Design the plate that carries the rear connections of a 230 V laboratory instrument. It is seen through a window in the rear cover.

Datum: the bench under the machine's left front corner, x to the right as seen from the front, y to the rear, z up.

- It screws to two uprights with M4 threads at x 124 and 731, z 100 and 176. Their seats for it lie at y 442, and the inside of the rear cover at y 446.
- Mains inlet: body 27.2 x 47.2 mm, centred on x 680, z 138, with M3 screws 20 mm to each side.
- Nine-pin D-sub socket: shell 19.3 x 10.7 mm, centred on x 330, z 120, with M3 jack posts 25 mm apart.
- Exhaust fan: 60 mm, on the inside, centred on x 200, z 138, with M4 screws on a 50 mm square. Its opening must keep out a 12 mm test finger.
- Protective earth: an M4 ring tag at x 630, z 160, which must make lasting contact.

Plugs are pushed in and pulled out by hand. 150 a year.

Earthing settles the finish: anodising or paint would insulate the tag, so the plate stays bare aluminium 5052-H32. Bare aluminium still grows a thin skin of oxide, so a toothed washer goes between tag and plate and bites through it. It is lasered 4 mm thick. That gives the M4 screws almost six turns of thread in the plate itself, so the fan, earth and inlet need no nuts.

The outline is 621 x 104 mm and reaches 7 mm past the centre of each upright. The inlet gets an opening of 27.5 x 47.5 mm, 0.15 mm clear on each side. The socket's opening is 20.5 x 11.4 mm. A slot 3.4 mm wide runs across it and takes both jack posts, so one cut-out does for shell and screws.

The fan blows through five upright slots, the longest 58 mm. Each is 8 mm wide, too narrow for the test finger, with 3 mm bars between. The grille is part of the plate, so no separate guard has to be bought or fitted.

The model, in CadQuery:

```python
"""Connector panel."""

import cadquery as cq

CLEAR = {2.5: 2.9, 3: 3.4, 4: 4.5, 5: 5.5}  # clearance holes by thread


def grid(us, vs):
    return [(u, v) for u in us for v in vs]


def square(pitch, at=(0, 0)):
    return grid((at[0] - pitch / 2, at[0] + pitch / 2), (at[1] - pitch / 2, at[1] + pitch / 2))


def row(middle, pitch, count):
    return [middle + (k - (count - 1) / 2) * pitch for k in range(count)]


def mid(pair):
    return (pair[0] + pair[1]) / 2


def span(pair):
    return pair[1] - pair[0]


def about(middle, width):
    return middle - width / 2, middle + width / 2


SKIN = 4
HOUSING_Y = (340, 450)
UPRIGHTS_X, UPRIGHT_T, UPRIGHT_Y = (124, 731), 8, (330, HOUSING_Y[1] - SKIN)
FRAME_X = (UPRIGHTS_X[0] - UPRIGHT_T / 2, UPRIGHTS_X[1] + UPRIGHT_T / 2)
PANEL_Y, PANEL_Z, PANEL_BOLTS_Z = (UPRIGHT_Y[1] - 4, UPRIGHT_Y[1]), (86, 190), (100, 176)
INLET_AT = (680, 138)
SERIAL_AT = (330, 120)
EXHAUST_AT = (200, 138)
EARTH_AT = (630, 160)
FAN_PITCH = 50
FAN_BORE = 58
SERIAL_PITCH = 25
SERIAL_CUTOUT = (20.5, 11.4)


def front(y):
    """A workplane seen from the front: x, z. It extrudes toward -y."""
    return cq.Workplane("XZ", origin=(0, y, 0))


def rect(u, v, r):
    """A rounded rectangle through the panel's thickness, between two pairs of sizes."""
    return (
        front(PANEL_Y[1])
        .center(mid(u), mid(v))
        .rect(span(u), span(v))
        .extrude(span(PANEL_Y))
        .edges("|Y")
        .fillet(r)
    )


def grille(at):
    """Slots over the whole of a fan's bore, too narrow for a finger"""
    cut = front(PANEL_Y[1])
    for u, length in zip(row(0, 11, 5), (34, 53, FAN_BORE, 53, 34)):
        cut = cut.pushPoints([(at[0] + u, at[1])]).slot2D(length, 8, 90)
    return cut.extrude(span(PANEL_Y))


INLET_SCREWS = grid(about(INLET_AT[0], 40), INLET_AT[1:])

panel = (
    rect((FRAME_X[0] - 3, FRAME_X[1] + 3), PANEL_Z, 3)
    .copyWorkplane(front(PANEL_Y[1]))
    .pushPoints(grid(UPRIGHTS_X, PANEL_BOLTS_Z))
    .circle(CLEAR[4] / 2)
    .cutBlind(span(PANEL_Y))
    .cut(rect(about(INLET_AT[0], 27.5), about(INLET_AT[1], 47.5), 2))  # IEC 60320 C14 inlet with switch and fuse
    .cut(rect(*map(about, SERIAL_AT, SERIAL_CUTOUT), 1))  # D-sub 9
    .pushPoints([SERIAL_AT])
    .slot2D(SERIAL_PITCH + CLEAR[3], CLEAR[3])
    .cutBlind(span(PANEL_Y))
    .cut(grille(EXHAUST_AT))
    .pushPoints(INLET_SCREWS)
    .circle(3 / 2)
    .cutBlind(span(PANEL_Y))
    .pushPoints(square(FAN_PITCH, EXHAUST_AT) + [EARTH_AT])
    .circle(4 / 2)
    .cutBlind(span(PANEL_Y))
)

result = panel
```
